The back of a robot fox's head is padded in layers between an upright spine board and a stretched fabric shell. This is the second layer. Heights are from the floor, widths from the head's centre plane.

- Depth: it fills the space from 10 to 20 mm behind the spine board, between a first layer 142 mm wide and a third 108 mm wide, and is bonded to both.
- Neck supports: two upright plates, outer faces 21 mm either side of centre, pass through this space from below and end in it at about 206 mm.
- Shell: at this layer's rear face its inside is about 140 mm wide at 208 high, and runs from 146 to 264 mm high, with rounded corners.
- Load: a child's squeeze; it must spring back and feel soft.
- Fitted from behind, after the neck supports are in place.
- Ten a year.

It has to give under a hand and step the padding down from 142 to 108 mm, so that the shell feels rounded. Soft polyurethane foam, 10 mm thick, fills the depth exactly, and a laser cuts it flat.

I make it 130 mm wide and 91 mm high, from 160 to 251 mm above the floor. That leaves about 5 mm to the shell at each side. The corners have a 38 mm radius, because the shell draws in there and a square corner would show through as a lump.

The neck supports would block a closed sheet. An opening 70 mm wide runs up from the lower edge to 231 mm, so the layer pushes on from behind and straddles them with 14 mm free on each side. Above it a bridge 20 mm high keeps the layer in one piece.

CAD program (OpenSCAD, mm):

```openscad
// Middle nape foam, drawn lying flat.
//
// y is the height above the floor; z runs to the rear from the layer's front face, 10 mm behind the spine board.

$fn = 192;

CARD = 2;
RIB_X = 20;
RIB_TOP = 230;
FOAM = 10;
NAPE_FOAMS = [[142, 149, 259, 24], [130, 160, 251, 38], [108, 176, 238, 28]];  // width, low, high, radius
NAPE_OPENINGS = [2 * RIB_X + CARD + 1, 70];  // their widths in the inner and the middle layer

// Centred on x, from low to high in y.
module rounded_rectangle(width, low, high, radius) {
    translate([0, (low + high) / 2])
        offset(r = radius)
            square([width - 2 * radius, high - low - 2 * radius], center = true);
}

// With an opening it straddles the neck ribs.
module foam_layer(foam, opening = 0) {
    linear_extrude(height = FOAM)
        difference() {
            rounded_rectangle(foam[0], foam[1], foam[2], foam[3]);
            if (opening > 0)
                rounded_rectangle(opening, 1, RIB_TOP + 1, 1);
        }
}

foam_layer(NAPE_FOAMS[1], NAPE_OPENINGS[1]);
```
